- Fills the gap between a flat strap, which sticks out from the top of a frame, and the bracket round a sliding door's track below it.
- The strap's underside and the bracket's upper face are parallel, 31.56 mm apart.
- An M8 screw runs down through strap, gap and bracket, and clamps them with up to 16 kN. Datum: its axis.
- The strap ends 13 mm beyond the axis; the frame's side is 37 mm away on the other side.
- The door's weight hangs on the screw; side pushes on the door try to rock the track.
- Indoors, beside bare galvanised parts.
- Four to a door track, 240 a year.

A plain turned sleeve, 24 mm outside with a 9 mm bore, keeps the joint solid: the screw can be pulled tight without bending the strap down.

The outside diameter is nearly the largest that stays under the strap, 12 mm of radius where 13 is available. A broad end face resists rocking best. After 0.5 mm chamfers the face runs from 10 to 23 mm, 337 mm², so 16 kN presses it with 47 MPa, which mild steel takes easily.

Length is the one size that matters, 31.56 mm between parallel faces, and a lathe makes both faces square to the bore. Zinc plating, 10 µm, suits the galvanised neighbours.

The model, in OpenSCAD:

```openscad
// Track spacer.

$fn = 96;

GAUGE_11 = 3.04;
CLEAR_8 = 9;
LEAD_IN = 0.5;

BAR = 38.1;
POST = 63.5;
CELL_H = 2300;
HEADER_Z = CELL_H - POST;
FAR_DROP = 60;  // the far track's top lies this far below CELL_H
HEADER_TOP = HEADER_Z + BAR;
TRACK_TOP = CELL_H - FAR_DROP;
SPACER_L = HEADER_TOP - TRACK_TOP - GAUGE_11;
SPACER_D = 24;

// A turned sleeve, every corner of its outside and bore chamfered.
module sleeve(d, bore, length, edge = LEAD_IN) {
    rotate_extrude()
        polygon([
            [d / 2 - edge, 0],
            [d / 2, edge],
            [d / 2, length - edge],
            [d / 2 - edge, length],
            [bore / 2 + edge, length],
            [bore / 2, length - edge],
            [bore / 2, edge],
            [bore / 2 + edge, 0]
        ]);
}

sleeve(SPACER_D, CLEAR_8, SPACER_L);
```
